Where a 3.0 mm fibre cord leaves an SC plug, it must not bend tighter than 30 mm radius when pulled aside. The part that sees to this pushes on by hand from the cord's side and stays on without glue. From the plug's metal shoulder, going back: a 3.4 mm post; a crimped sleeve from 1.0 mm, 4.1 mm in diameter to 5.4 mm, then coned down to 3.4 mm at 6.3 mm and ending at 10.0 mm; then bare jacket. A sliding grip with 5.6 mm of headroom covers the first 8.0 mm. Cabinet doors limit the length to 45 mm behind the shoulder. Service is from −40 to +75 °C, and the yearly number is 400,000.

The part has to bend with the cord and stretch over the sleeve, so it is moulded in TPE.

It is 37 mm long. The front is 5.2 mm in diameter up to 8.1 mm, so the grip slides over it. It then swells to 6 mm and tapers to 4.2 mm at the tip, which makes it more flexible towards the cord.

Six pairs of slots, 0.55 mm wide, lower the stiffness further. Each pair leaves two webs 1.2 mm wide and is turned 90° from the last, so the boot bends in every direction. The first slot starts just behind the stiff sleeve.

The slots also limit the bend, because they close when the boot is pulled aside. Each closes after 10.5° at the front and 14.4° at the tip, so they stand further apart towards the tip: those that face the same way are 8.6 mm apart at the front and 10.9 mm at the tip, and close at 43 mm radius or more. A pull midway between the two sets of slots closes both, and the radius is then smaller by a factor of 1.4, which still leaves 30.6 mm. Eleven pairs would bend more easily, but with 3.6 mm between slots that face the same way they would let the cord bend to 14 mm at the tip.

The boot does not keep the cord to 30 mm radius however far it is pulled aside. When the slots close, they have turned the cord by 35° to 37° in their own two planes and by 51° midway, and a pull further aside bends it tighter at the tip. No other slots would cure that: the 27 mm behind the sleeve turn the cord by 52° at most at 30 mm radius, a boot of the full 45 mm would reach 67° at most, and a right angle would take 57 mm. The cabinet doors do not leave that, so the lead engineer must settle with the buyer, before the boot is made, which limit gives way for such a pull.

Inside, a 3.5 mm lip drops in front of the 4.1 mm sleeve and holds the boot by 0.3 mm all round. The lip is ramped, because the boot is stripped off its core pin after the side slides have opened.

The part in CadQuery (millimetres):

```python
"""SC boot. z runs from the plug's nose towards the cord; the metal shoulder, from which the brief measures, is at z = 19.5 (COLLAR_TO)."""

import cadquery as cq

CORD_D = 3.0
CRIMP_WALL, JACKET_CRIMP_D, CRIMP_CONE = 0.35, 2.7, 0.9  # as crimped
COLLAR_TO = 19.5
KNURL_D = 3.4
SC_SLEEVE = dict(post=KNURL_D, start=20.5, step=24.9, end=29.5)
SC_BOOT_FRONT_D, SC_BOOT_D, SC_BOOT_END_D, SC_BOOT_SWELL, SC_BOOT_BEND, SC_BOOT_TO = 5.2, 6, 4.2, 29, 33, 56.5
SLOT_W, SLOT_WEB = 0.55, 1.2
SLOTS = (30, 34.1, 38.6, 43.3, 48.5, 54.2)  # wider apart towards the thin tip, so that they close before the cord bends to 30 mm radius


def spun(profile):
    """Revolves corners (diameter, z) about the plug's axis."""
    return cq.Workplane("XZ").polyline([(d / 2, z) for d, z in profile]).close().revolve(360, (0, 0), (0, 1))


def solid(contour):
    """Revolves a contour that is closed along the axis."""
    return spun([(0, contour[0][1]), *contour, (0, contour[-1][1])])


def boot_mouth(mouth, post, start, step, end):
    """The front of a boot's bore: a lead-in, a lip that drops in front of the crimp sleeve and is ramped to strip off its core, and the seat on the sleeve."""
    seat = post + 2 * CRIMP_WALL - 0.1
    return [(post + 0.5, mouth), (post + 0.1, mouth + 0.3), (post + 0.1, start - 0.3), (seat, start - 0.05), (seat - 0.05, step)]


SC_BOOT_BORE = [*boot_mouth(COLLAR_TO, **SC_SLEEVE), (JACKET_CRIMP_D + 2 * CRIMP_WALL + 0.1, SC_SLEEVE["step"] + CRIMP_CONE),
                (JACKET_CRIMP_D + 2 * CRIMP_WALL, SC_SLEEVE["end"] + 0.3), (CORD_D, SC_BOOT_TO)]

boot = solid([(SC_BOOT_FRONT_D, COLLAR_TO), (SC_BOOT_FRONT_D, SC_BOOT_SWELL - 1.4), (SC_BOOT_D, SC_BOOT_SWELL), (SC_BOOT_D, SC_BOOT_BEND),
              (SC_BOOT_END_D, SC_BOOT_TO)])
boot = boot.cut(solid(SC_BOOT_BORE))
for k, z in enumerate(SLOTS):  # pairs of slots, each a quarter turn from the last
    boot = boot.cut(
        cq.Workplane("XY", origin=(0, 0, z))
        .polarArray((SC_BOOT_D + SLOT_WEB) / 2, 90 * k, 360, 2)
        .box(SC_BOOT_D, SC_BOOT_D, SLOT_W)
    )

result = boot
```
